- Lets water run out of a pool robot's suction chamber when it is lifted from the pool, and shuts while the pump runs.
- Sits on the outer face of a plastic wall 3.07 mm thick. Datum: valve axis on that face.
- The wall has a 4 mm hole on the axis, and round it four openings between radii 5.5 and 15 mm.
- Suction inside: up to 2 kPa.
- Room outside: a rail 19.1 mm below the axis, with a radius of 0.7 mm at its root on the wall; otherwise free to 21 mm from the axis and 11 mm outward.
- Chlorinated or salt water, 6 to 40 °C; dries out between runs.
- Pushed in by hand, without tools or glue.
- 80,000 a year.

A one-way valve with no hinge or spring is simplest as a rubber umbrella. EPDM stands up to chlorine and salt, and the piece is pressed in one shot.

The disc is 36 mm across, so it laps the openings by 3 mm all round and still clears the rail by 1.1 mm, and the radius at the rail's root by 0.4 mm. It is 2.2 mm thick at the centre and thins to 1 mm at the edge, so the edge lifts under a small head of water. Suction of 2 kPa over the 30 mm circle of openings pulls it shut with 0.002 x 707 = 1.4 N.

A 4 mm stem fills the centre hole. Its barb, 5.4 mm across, catches behind the wall with 0.1 mm to spare and tapers over 4 mm so that it can be pushed through. The barb is soft enough to strip out of the mould, which needs no slide.

The part in FreeCAD (millimetres):

```python
"""Drain valve. An umbrella that lies on the outside of the wall at z = 0; suction shuts it."""

import math

import FreeCAD as App
import Part
from FreeCAD import Vector

DRAFT = 0.6
SLOPE = math.tan(math.radians(DRAFT))
WALL_IN = 154
WALL_OUT = 157.6
WAIST_Z = 98
DRAINS, DRAIN_D, STEM_D = [(y, 47) for y in (58, -58)], 30, 4


def barbed_stem(wall):
    """A rubber stem that hangs from z = 0 and catches behind a wall."""
    neck = -wall - 0.1
    stem = Part.makeCylinder(STEM_D / 2, -neck, Vector(0, 0, neck))
    barb = Part.makeCone(1.2, STEM_D / 2 + 0.7, 4, Vector(0, 0, neck - 4))
    return stem.fuse(barb)


def leaning(at_waist, z, way):
    """Where the wall's drafted inner face lies at height z on the robot (not the valve's z); the wall is thickest at WAIST_Z."""
    return at_waist + way * SLOPE * abs(z - WAIST_Z)


rim = Part.makeCylinder(DRAIN_D / 2 + 3, 1)
crown = Part.makeCone(DRAIN_D / 2 + 3, 4, 1.2, Vector(0, 0, 1))
stem = barbed_stem(WALL_OUT - leaning(WALL_IN, DRAINS[0][1], 1))
valve = rim.fuse(crown).fuse(stem).removeSplitter()

result = valve
Part.show(result)
```
